A vertical ball screw lifts a cutting tool. It hangs in a double-row bearing, 30 outside and 14 wide, let into a housing from above. When the tool presses down, the screw pushes the bearing up and out. Hold it in.

- The bearing's outer ring stands 0.2 proud of the housing's top, which is 44 x 54.
- M4 threads in that top, 21 either side of the screw's axis along the 54 side.
- The inner ring and its lock nut turn, and are up to 17 across.
- A coupling begins 11 above the ring.
- Upward push: 450 N steadily; the motor can reach 1,300 N for a moment.
- 600 a year.

A flat plate over the ring is the shortest answer: S235, 5 mm thick, 36 x 54 mm, laser cut and zinc plated. Its 25 mm hole leaves a 2.5 mm lip on the outer ring and 4 mm of air round the lock nut. Because the ring stands 0.2 mm proud, the two screws clamp the ring before the plate meets the housing.

The weak section is beside the hole, where 11 mm of width is left. At the 1,300 N peak, each half carries 650 N on a lever of about 12 mm: 7,970 N mm / 45.8 mm³ = 174 MPa, below the 235 MPa yield. A plate of 3 mm would hold the steady 450 N at 167 MPa, but the peak would give it about 480 MPa.

The screws' clamp bends the plate over the proud ring in the same way, and about 880 N in each screw reaches yield. An M4 screw tightened as usual pulls over 2,000 N, so these two are tightened to only 0.5 N m, with thread locker. That is about 625 N each and 167 MPa in the plate, which then stays clear of the housing. The push first relieves the ring's seat, so the two stresses don't add up.

The model, in build123d:

```python
"""Bearing keeper."""

from build123d import *

CLEAR = {3: 3.4, 4: 4.5, 5: 5.5, 6: 6.6, 8: 9, 10: 11, 12: 13.5, 14: 15.5}
LIFT_MOUNT_W = 54
KEEPER_T = 5  # holds the motor's peak of 1300 N; its screws are tightened to only 0.5 N m
KEEPER_SCREW = 21
X, Y, Z = Vector(1, 0, 0), Vector(0, 1, 0), Vector(0, 0, 1)
WAYS = {"x": X, "y": Y, "z": Z}
SIDES = (-1, 1)
ORIGIN = (0, 0, 0)
CUT = Mode.SUBTRACT
ON_BASE = (Align.CENTER, Align.CENTER, Align.MIN)


def about(size, middle=0):
    """The span of that size about a middle."""
    return middle - size / 2, middle + size / 2


def oblong(u, v, r=0):
    """The corners of a rectangle over two spans."""
    return [(u[0], v[0], r), (u[1], v[0], r), (u[1], v[1], r), (u[0], v[1], r)]


def at(point, z=Z, x=None):
    """A place with its z and x turned those ways."""
    return Plane(point, x_dir=x if x is not None else (Y if abs(z.X) > 0.1 else X), z_dir=z).location


def sketch_plane(axis, level):
    return {"x": Plane.YZ.offset(level), "y": Plane.XZ.offset(-level), "z": Plane.XY.offset(level)}[axis]


def prism(axis, span, corners, mode=Mode.ADD):
    """Sketches an outline of corners (u, v, radius) and extrudes it over a span of the axis."""
    with BuildSketch(sketch_plane(axis, span[0])) as outline:
        Polygon(*[c[:2] for c in corners], align=None)
        for corner in corners:
            if len(corner) > 2 and corner[2]:
                fillet(outline.vertices().sort_by_distance((*corner[:2], 0))[0], corner[2])
    extrude(outline.sketch, amount=span[1] - span[0], dir=WAYS[axis], mode=mode)


def boss(points, way, d, length, mode=Mode.ADD):
    with Locations(*[at(p, way) for p in points]):
        Cylinder(d / 2, length, align=ON_BASE, mode=mode)


def drill(points, way, d, depth):
    boss(points, way, d, depth, CUT)


with BuildPart() as p:
    prism("z", (0, KEEPER_T), oblong(about(36), about(LIFT_MOUNT_W), 6))
    drill([ORIGIN], Z, 25, KEEPER_T)
    drill([(0, s * KEEPER_SCREW, 0) for s in SIDES], Z, CLEAR[4], KEEPER_T)

result = p.part
```
